- Closes the top of a robot's power module and lies under the foot of its lamp tower.
- Datum: the module's middle; heights from the floor.
- Support: a plate 300 x 270, top at 560, with a 230 opening and eight M5 threads at radius 121, the first at 22.5°. The tower's foot, 258 across, is screwed down through the lid; its pilot measures 229.6.
- Round the edge lies a foam gasket, 15 wide, centred on an 805 x 505 rectangle. Its top is at 534.5 and should be pressed down to 533.
- A 22 mm stop button stands 100 behind the middle and 190 left. An M5 earth stud goes 40 behind and 205 left.
- A person may lean on it with 300 N.
- Wiped with disinfectant, in UV-C light.
- 100 a year.

The top must be clean, earthed and proof against UV-C, so it is coated aluminium, not plastic. Each side is folded twice: down, then out at 45° by 10 mm. The flare stiffens the free edge and sets it on the middle of the gasket. The lip measures 806 x 506 and stands 29 below the top, which squeezes the foam by 1.5.

The weak place lies between the support plate's edge and the end wall, 243 mm apart. A load of 300 N in the middle makes 18.2 N m. A strip 200 wide and 2 mm thick then sees 137 MPa, against a yield of about 190. It holds, but dishes by some millimetres, so this wants a test.

The 230 hole centres the tower. Its eight screws also clamp the lid, which needs no others. The corner seams are filled and ground before coating.

The part in CadQuery (millimetres):

```python
"""Lid."""

import math
import cadquery as cq

SIDES = (1, -1)  # left, right
TURNS = (0, 180)  # opposite sides of the lid are the same when turned end for end
CLEAR = {3: 3.4, 4: 4.5, 5: 5.5, 6: 6.6, 8: 9, 10: 11, 12: 13}  # clearance holes by thread

SHELL_T = 1.5
TUBE = 25
RAIL_TOP = 529
BRIDGE_T = 6
BRIDGE_Z = RAIL_TOP + TUBE
SHELL_TOP = RAIL_TOP + SHELL_T
GASKET_T = 4
GASKET_SQUEEZE = 1.5
LID_L, LID_W, LID_T, LID_FLARE, TOWER_HOLE_D = 806, 506, 2, 10, 230  # over the lip, to which its walls flare out at 45 degrees
LID_Z, LID_TOP = SHELL_TOP + GASKET_T - GASKET_SQUEEZE, BRIDGE_Z + BRIDGE_T + LID_T
STOP_HOLE_D = 22.3
LID_STOP = (-100, 190)
STUD_D = 5
LID_STUD = (-40, 205)
LAMPS = 8
BETWEEN = 180 / LAMPS  # the angle from a lamp to the gap beside it


def folded(line, thickness, length):
    """A bent sheet, centred along x, whose middle runs through the points; the inside radius is one thickness."""
    ways = [(b - a).normalized() for a, b in zip(line, line[1:])]
    normals = [cq.Vector(-w.y, w.x) for w in ways]
    mitres = [(a + b) * (thickness / 2 / (1 + a.dot(b))) for a, b in zip([normals[0], *normals], [*normals, normals[-1]])]
    outline = [p + m for p, m in zip(line, mitres)] + [p - m for p, m in zip(line[::-1], mitres[::-1])]
    sheet = (
        cq.Workplane("YZ")
        .workplane(offset=-length / 2)
        .polyline([(p.x, p.y) for p in outline])
        .close()
        .extrude(length)
    )
    for p, m, a, b in zip(line[1:], mitres[1:], ways, ways[1:]):
        inward = m if a.cross(b).z > 0 else m * -1
        for corner, radius in ((p + inward, thickness), (p - inward, 2 * thickness)):
            sheet = sheet.edges(cq.selectors.NearestToPointSelector((0, corner.x, corner.y))).fillet(radius)
    return sheet


def lid_side(length, distance):
    """Wall and flare of the side whose lip is at y = distance, each mitred square to the sheet so that it meets its neighbours."""
    lip = cq.Vector(distance, LID_Z + LID_T / 2 * math.sqrt(0.5))
    heel, knee = lip + cq.Vector(-LID_FLARE, LID_FLARE), cq.Vector(distance - LID_FLARE, LID_TOP - LID_T / 2)
    upper, lower = (1.5 * LID_T * math.tan(math.radians(angle / 2)) for angle in (90, 45))  # what each bend takes from its flats
    longer = length / 2 - distance
    reach = longer + knee.x - upper
    side = folded([knee - cq.Vector(10, 0), knee, heel, lip], LID_T, length)
    for start, end, before, after, back in ((knee, heel, upper, lower, 10), (heel, lip, lower, -1, 3)):
        way = (end - start).normalized()
        root, run = start + way * before, (end - start).Length - before - after
        inside = longer + root.x + way.y * LID_T / 2 - 0.2
        mitre = [(reach, -back), (reach, 0), (inside, 0), (inside + run * way.x, run), (length, run), (length, -back)]
        flat = cq.Plane(origin=(0, root.x, root.y), xDir=(1, 0, 0), normal=(0, -way.y, way.x))
        for hand in SIDES:
            side = side.cut(
                cq.Workplane(flat)
                .workplane(offset=-2 * back)
                .polyline([(hand * x, y) for x, y in mitre])
                .close()
                .extrude(3 * back)
            )
        reach = inside + run * way.x
    return side


lid = (
    cq.Workplane("XY", origin=(0, 0, LID_TOP - LID_T))
    .rect(LID_L - 2 * LID_FLARE - 10, LID_W - 2 * LID_FLARE - 10)
    .extrude(LID_T)
)
for angle in TURNS:  # the corner seams stay open where the maker fills and grinds them
    lid = lid.union(lid_side(LID_L, LID_W / 2).rotate((0, 0, 0), (0, 0, 1), angle))
    lid = lid.union(lid_side(LID_W, LID_L / 2).rotate((0, 0, 0), (0, 0, 1), angle + 90))

top = cq.Workplane("XY", origin=(0, 0, LID_TOP))
lid = lid.copyWorkplane(top).pushPoints([(0, 0)]).hole(TOWER_HOLE_D)
lid = lid.copyWorkplane(top).polarArray(121, BETWEEN, 360, LAMPS).hole(CLEAR[5])
lid = lid.copyWorkplane(top).pushPoints([LID_STUD]).hole(STUD_D)
lid = lid.copyWorkplane(top).pushPoints([LID_STOP]).hole(STOP_HOLE_D)

result = lid
```
